This part carries the port half of a 4.5 kg floating pool robot, inside a pontoon that floods. It needs at least 1.9 litres. Battery and drives lie near y = -180, so most of the submerged lift belongs aft; forward, keep a reserve above the waterline at z = 100.

Datum: hull centreline, midships, floor; x to port, y forward, z up.

- Bay wall: face at x = 99.
- Flank: 3 mm skin, bulging to about x = 205 amidships. Its surface and the hollow stern cap's, which ends near y = -265, come with the hull lines.
- Carrying pocket: underside at z = 115, from y = -148 to 70.
- Tubes along x, 11.2 mm at the free end and thicker by 0.6° a side toward the bay wall: at (y, z) = (-206, 84), (100, 126) and (-162, 42). A foot 20 mm wide hangs on the last; a lamp's tongue lies beside the first, above z = 60.
- Motor case, 31 mm, along x at (134, 74), with a 33.6 mm flange at its inboard end. Its 3.2 mm lead climbs the bay wall between y = 70 and 140.

Chlorinated or salt water, all season. 20,000 a year.

The lift has to survive a flooded pontoon, so the float is solid closed-cell EVA foam, foamed and cross-linked in a shut mould that gives the curved faces directly.

It follows the hull with 0.6 mm of play and so backs the skin. Aft it is deep, from about z = 30 to 114, just under the carrying pocket, and a tail fills the stern cap. Forward of y = -5 the underside climbs to z = 78 at y = 80, because full depth there would lift the bow. Ahead of the pocket the top rises to z = 129 as reserve. The volume comes to about 2.1 litres.

Two 11.2 mm bores, the forward one open at the top, push on to the upper tubes and hold the float without glue. Pockets clear the foot and the lamp's tongue, an arch of 17.5 mm radius in the underside clears the motor case, and a rebate in the inboard face lets the lead pass.

The model, in FreeCAD:

```python
"""Float left. Here x runs to starboard, so this float, on the port side, lies at negative x."""

import math
import FreeCAD as App
import Part
from FreeCAD import Vector

HULL = 3.0  # shells, inner hulls and lid
DRAFT = 1.0
POST_BORE = 7.6
SHELL_LINES = [
    [(124, -190, 30), (137, -191, 31), (151, -198, 42), (155, -216, 71), (143, -232, 96), (122, -239, 107), (104, -240, 110), (103, -225, 116), (103, -232, 140), (102, -243, 160), (98, -251, 174), (90, -258, 184), (78, -263, 186)],
    [(125, -186, 29), (139, -187, 30), (154, -194, 42), (158, -211, 71), (148, -226, 97), (135, -229, 108), (129, -222, 112), (121, -223, 123), (112, -232, 143), (106, -241, 161), (100, -248, 175), (91, -255, 184), (78, -259, 186)],
    [(126, -180, 28), (141, -180, 29), (157, -186, 41), (162, -201, 72), (154, -215, 99), (141, -219, 110), (133, -217, 117), (124, -219, 128), (115, -227, 146), (110, -235, 163), (102, -241, 173), (94, -247, 184), (78, -251, 186)],
    [(128, -165, 27), (145, -165, 28), (163, -168, 39), (170, -180, 72), (163, -192, 100), (148, -198, 114), (137, -199, 125), (126, -202, 138), (120, -208, 154), (116, -213, 164), (106, -217, 170), (102, -221, 183), (88, -223, 185)],
    [(134, -120, 25), (155, -120, 26), (177, -120, 37), (186, -125, 72), (179, -128, 103), (161, -130, 119), (147, -131, 130), (138, -132, 143), (134, -133, 156), (125, -134, 160), (122, -135, 168), (120, -135, 177), (112, -135, 179)],
    [(147, -35, 23), (172, -35, 24), (194, -35, 36), (202, -35, 72), (196, -35, 103), (178, -35, 119), (164, -35, 127), (155, -35, 137), (151, -35, 148), (142, -35, 152), (139, -35, 160), (138, -35, 168), (131, -35, 170)],
    [(157, 55, 23), (183, 55, 24), (204, 55, 36), (212, 55, 71), (206, 55, 100), (190, 55, 115), (177, 55, 122), (168, 55, 130), (163, 55, 138), (154, 55, 142), (152, 55, 150), (151, 55, 158), (144, 55, 160)],
    [(164, 140, 24), (189, 140, 25), (207.5, 140, 37), (212, 140, 70), (207.5, 135, 97), (196, 132, 110), (186, 130, 116), (177, 128, 124), (170, 126, 130), (162, 125, 135), (159, 125, 142), (158, 125, 150), (151, 125, 151)],
    [(168, 195, 27), (188, 193, 29), (203.5, 195, 43), (207.5, 198, 70), (203.5, 195, 93), (195, 190, 105), (187, 187, 111), (179, 184, 118), (172, 181, 124), (166, 178, 129), (163, 176, 136), (161, 173, 143), (155, 171, 145)],
    [(170, 219, 35), (186, 217, 37), (198, 220, 50), (203, 225, 71), (200, 223, 91), (192, 216, 102), (185, 207, 108), (178, 201, 113), (172, 198, 120), (166, 194, 126), (163, 190, 133), (160, 185, 141), (156, 182, 143)],
    [(171, 231, 45), (182, 230, 47), (190, 233, 58), (190, 240, 74), (189, 239, 93), (186, 233, 105), (181, 222, 110), (173, 208, 113), (166, 202, 118), (162, 197, 126), (159, 193, 133), (159, 189, 140), (156, 186, 142)],
    [(171, 237, 54), (179, 236, 55), (181, 240, 64), (171, 242, 76), (171, 241, 93), (169, 235, 107), (165, 223, 112), (158, 210, 115), (154, 204, 118), (155, 199, 126), (156, 196, 133), (156, 192, 139), (156, 189, 141)],
]
INNER_LINES = [
    [(124, -190, 30), (114, -191, 31), (107, -195, 38), (106, -203, 50), (104, -211, 63), (102, -220, 78), (99, -230, 93), (99, -237, 105), (99, -238, 111), (96, -222, 117), (96, -219, 135), (96, -219, 152), (96, -219, 167)],
    [(125, -186, 29), (113, -186, 30), (105, -189, 37), (104, -195, 50), (102, -202, 63), (99, -209, 78), (97, -217, 93), (96, -222, 104), (96, -222, 111), (96, -215, 120), (96, -214, 135), (96, -214, 152), (96, -214, 166)],
    [(126, -180, 28), (112, -180, 29), (101, -181, 35), (99, -184, 48), (97, -188, 62), (96, -193, 77), (96, -198, 92), (96, -202, 104), (96, -203, 113), (96, -202, 123), (96, -202, 136), (96, -202, 151), (96, -202, 165)],
    [(128, -165, 27), (110, -165, 28), (97, -165, 33), (96, -166, 46), (96, -168, 60), (96, -171, 76), (96, -174, 91), (96, -176, 104), (96, -177, 114), (96, -177, 124), (96, -177, 136), (96, -177, 150), (96, -177, 163)],
    [(134, -120, 25), (110, -120, 26), (96, -120, 30), (96, -120, 44), (96, -120, 58), (96, -120, 74), (96, -120, 89), (96, -120, 102), (96, -120, 113), (96, -120, 123), (96, -120, 134), (96, -120, 146), (96, -120, 158)],
    [(147, -35, 23), (112, -35, 24), (96, -35, 28), (96, -35, 42), (96, -35, 56), (96, -35, 72), (96, -35, 87), (96, -35, 99), (96, -35, 110), (96, -35, 120), (96, -35, 130), (96, -35, 140), (96, -35, 151)],
    [(157, 55, 23), (114, 55, 24), (96, 55, 28), (96, 55, 42), (96, 60, 56), (96, 65, 70), (96, 70, 84), (96, 70, 95), (96, 70, 105), (96, 70, 114), (96, 70, 123), (96, 70, 132), (96, 70, 142)],
    [(164, 140, 24), (118, 135, 26), (96, 130, 31), (96, 135, 44), (96, 145, 57), (96, 150, 70), (96, 150, 83), (96, 150, 93), (96, 150, 102), (96, 147, 111), (96, 143, 119), (96, 141, 127), (96, 140, 135)],
    [(168, 195, 27), (130, 180, 29), (104, 172, 37), (97, 172, 52), (96, 172, 64), (96, 172, 76), (96, 172, 87), (96, 170, 96), (96, 166, 104), (96, 161, 110), (96, 157, 118), (96, 155, 126), (96, 154, 134)],
    [(170, 219, 35), (148, 211, 37), (130, 207, 47), (122, 206, 61), (120, 205, 75), (120, 202, 88), (120, 197, 98), (120, 188, 104), (120, 177, 109), (120, 166, 114), (120, 160, 121), (120, 158, 128), (120, 157, 134)],
    [(171, 231, 45), (159, 229, 47), (151, 231, 57), (151, 235, 73), (150, 234, 90), (149, 228, 104), (147, 218, 110), (143, 205, 113), (141, 194, 115), (141, 184, 119), (141, 177, 124), (141, 173, 129), (141, 171, 133)],
    [(171, 237, 54), (164, 236, 55), (162, 240, 64), (171, 242, 76), (171, 241, 93), (169, 235, 107), (165, 223, 112), (158, 210, 115), (153, 204, 118), (152, 201, 122), (150, 199, 126), (148, 197, 129), (147, 196, 131)],
]
SEAM_GAP = (0.5, 1.7)  # between shell and inner hull, along the keel and round the stem
BAY_HALF = 96  # inner face of each pontoon
CAP_POST = (-206, 84, 130.6, 133)
STERN_POST = (-162, 42, 127.5, 130)
TOP_POSTS = [(100, 126, 155, 155), (-188, 134, 110, 110)]
CAP_SEAM, CAP_RAKE, CAP_GAP = (-190, 30), 32, 0.7
CAP_DEPTH = 42
CAP_POLE = (118, 70)
CAP_WEB_Z = (60, 96)
FOOT = [(-52, 9), (-50, 2), (3, 0), (10, 24), (10, 51), (-10, 51), (-10, 23)]  # y from its post, z
FOOT_W = 10
FLOAT = [(-188.5, 35.5), (-165, 32.5), (-110, 30), (-5, 29), (80, 78), (192, 93), (192, 101), (150, 129), (75, 129), (73, 114), (-207, 114), (-228, 99)]
FLOAT_PLAY = 0.6
FLOAT_TAIL = -250
FLOAT_REBATE = (70, 140, 106.5)  # y to y, and x: the way of the rotor motor's lead
ROTOR_Y = 134
ROTOR_Z = 104
MODULE = 1.5
TEETH = 20
DRIVE_Z = ROTOR_Z - MODULE * TEETH
CASE_BORE = 27


def bspline(points, t):
    """The point at t (0 to len - 3) of the cubic B-spline with these control points."""
    spans = len(points) - 3
    knots = [0] * 3 + list(range(spans + 1)) + [spans] * 3
    t = min(max(t, 0), spans)
    k = min(int(t), spans - 1)
    d = list(points[k:k + 4])
    for r in (1, 2, 3):
        for j in range(3, r - 1, -1):
            a = (t - knots[j + k]) / (knots[j + k + 4 - r] - knots[j + k])
            d[j] = tuple(p * (1 - a) + q * a for p, q in zip(d[j - 1], d[j]))
    return d[3]


def sheet(lines, depth):
    """The faired surface over a net of control points, laid depth further inboard along its normal."""
    fine, step, sections = 4, 0.01, []
    for i in range((len(lines) - 3) * fine + 1):
        here, aft, fwd = ([bspline(row, i / fine + h) for row in zip(*lines)] for h in (0, -step, step))
        points = []
        for t in (j / fine for j in range((len(here) - 3) * fine + 1)):
            along = Vector(*bspline(fwd, t)) - Vector(*bspline(aft, t))
            up = Vector(*bspline(here, t + step)) - Vector(*bspline(here, t - step))
            points.append(Vector(*bspline(here, t)) - along.cross(up).normalize() * depth)
        curve = Part.BSplineCurve()
        curve.interpolate(Points=points, Parameters=[float(n) for n in range(len(points))])
        sections.append(Part.Wire([curve.toShape()]))
    return Part.makeLoft(sections, False, False, False, 8).Faces[0]


def shell_face(depth):
    return sheet(SHELL_LINES, depth)


def inner_face(depth):
    """The inner hull's surface; its bay wall stays at BAY_HALF, and its rim stands back from the shell's."""
    lines = [[(x - SEAM_GAP[y > 160] * (x > BAY_HALF), y, z) for x, y, z in station] for station in INNER_LINES]
    return sheet(lines, -depth)


def inboard(solid, face):
    return min(solid.generalFuse([face])[0].Solids, key=lambda s: s.CenterOfMass.x)


def outboard(solid, face):
    return max(solid.generalFuse([face])[0].Solids, key=lambda s: s.CenterOfMass.x)


def ring(points):
    """A smooth closed curve through the points."""
    curve = Part.BSplineCurve()
    curve.interpolate(Points=points, PeriodicFlag=True, Parameters=[float(n) for n in range(len(points) + 1)])
    return Part.Wire([curve.toShape()])


def drawn_in(points, inset):
    """The points of a closed plane curve, moved inward."""
    turn = math.copysign(1, sum(a[0] * b[1] - a[1] * b[0] for a, b in zip(points, points[1:] + points[:1])))
    moved = []
    for before, point, after in zip(points[-1:] + points, points, points[1:] + points[:1]):
        way = ((Vector(*after) - Vector(*point)).normalize() + (Vector(*point) - Vector(*before)).normalize()).normalize()
        moved.append((point[0] - turn * way.y * inset, point[1] + turn * way.x * inset))
    return moved


def outline(corners, x, radius=0.0):
    """A polygon in y, z with rounded corners, at x."""
    points = [Vector(x, y, z) for y, z in corners]
    if not radius:
        return Part.makePolygon(points + points[:1])
    arcs = []
    for before, point, after in zip(points[-1:] + points, points, points[1:] + points[:1]):
        back = (before - point).normalize()
        on = (after - point).normalize()
        half = back.getAngle(on) / 2
        reach = radius / math.tan(half)
        middle = (back + on).normalize() * (radius / math.sin(half) - radius)
        arcs.append((point + back * reach, point + middle, point + on * reach))
    edges = []
    for arc, following in zip(arcs, arcs[1:] + arcs[:1]):
        edges.append(Part.Arc(*arc).toShape())
        edges.append(Part.LineSegment(arc[2], following[0]).toShape())
    return Part.Wire(edges)


def corners(u0, u1, v0, v1):
    return [(u0, v0), (u1, v0), (u1, v1), (u0, v1)]


def prism(u0, u1, v0, v1, x, depth, radius=0.0):
    """A block over a rectangle in y, z, from x along the x axis; it widens by the draft."""
    wider = abs(depth) * tan(DRAFT)
    start = outline(corners(u0, u1, v0, v1), x, radius)
    end = outline(corners(u0 - wider, u1 + wider, v0 - wider, v1 + wider), x + depth, radius + wider if radius else 0)
    return Part.makeLoft([start, end], True, True)


def tan(degrees):
    return math.tan(math.radians(degrees))


OUT = Vector(1, 0, 0)


def float_tail():
    """The part of the float that fills the stern cap."""
    rings = [cap_ring(rise, size, HULL + FLOAT_PLAY + 0.6) for rise, size in [(-0.2, 1), *[dome(angle) for angle in (10, 25, 40, 55, 70)]]]
    aft = Part.makeBox(300, 100, 300, Vector(0, FLOAT_TAIL - 100, -50))
    return Part.makeLoft(rings, True, False, False, 8).cut(aft)


def float_pockets():
    """From outboard: room for the stern cap's tongue with the tail light, and for the stern foot."""
    (cap, _, tongue, _), (foot, _, _, face) = CAP_POST, STERN_POST
    return [prism(-270, cap + 8, CAP_WEB_Z[0] - 1.2, 125, tongue - 0.8, 40, 3),
            prism(foot - 11, foot + 11, 20, FOOT[-2][1] + 1, face - FOOT_W - 0.5, 60, 3)]


def make_float_right():
    """Closed-cell foam, pushed on the inner hull's tubes; it also backs the shell."""
    y0, y1, rebate = FLOAT_REBATE
    blank = Part.Face(outline(FLOAT, 90, 3)).extrude(OUT * 130)
    foam = outboard(inboard(blank, shell_face(HULL + FLOAT_PLAY)), inner_face(HULL + FLOAT_PLAY))
    foam = foam.fuse(float_tail())
    foam = foam.cut(float_pockets())
    for y, z, _, _ in (CAP_POST, TOP_POSTS[0]):
        foam = foam.cut(Part.makeCylinder((POST_BORE + 3.6) / 2, 130, Vector(90, y, z), OUT))
    foam = foam.cut(Part.makeCylinder((POST_BORE + 4) / 2, 35, Vector(90, *STERN_POST[:2]), OUT))
    foam = foam.cut(Part.makeCylinder((CASE_BORE + 8) / 2, 130, Vector(90, ROTOR_Y, DRIVE_Z), OUT))
    return foam.cut(prism(y0, y1, 20, 140, rebate, -15))


def cap_y(z, depth=0.0):
    return CAP_SEAM[0] - (z - CAP_SEAM[1]) * tan(CAP_RAKE) - CAP_GAP - depth


def dome(angle):
    """Height and size of a full dome, both from 0 to 1, at an angle from its rim."""
    rise = math.sin(math.radians(angle))
    return rise, math.cos(math.radians(angle)) ** 0.8 * (1 - 0.12 * rise)


def cap_ring(rise, size, wall):
    """A section of the stern cap along its raked seam, so far inside its surface."""
    rim = [bspline(SHELL_LINES[0], t) for t in (0, 0.4, 0.9, 1.5, 2.1, 2.7, 3.3, 3.9, 4.5)] + [bspline(INNER_LINES[0], t) for t in (5.9, 4.9, 3.9, 2.7, 1.5, 0.8, 0.3)]
    points = [(CAP_POLE[0] + (x - CAP_POLE[0]) * size, CAP_POLE[1] + (z - CAP_POLE[1]) * size) for x, z in drawn_in([(x, z) for x, _, z in rim], wall)]
    return ring([Vector(x, cap_y(z, rise * (CAP_DEPTH - 1.15 * wall)), z) for x, z in points])


piece = make_float_right()

result = piece.mirror(Vector(0, 0, 0), Vector(1, 0, 0))
Part.show(result)
```
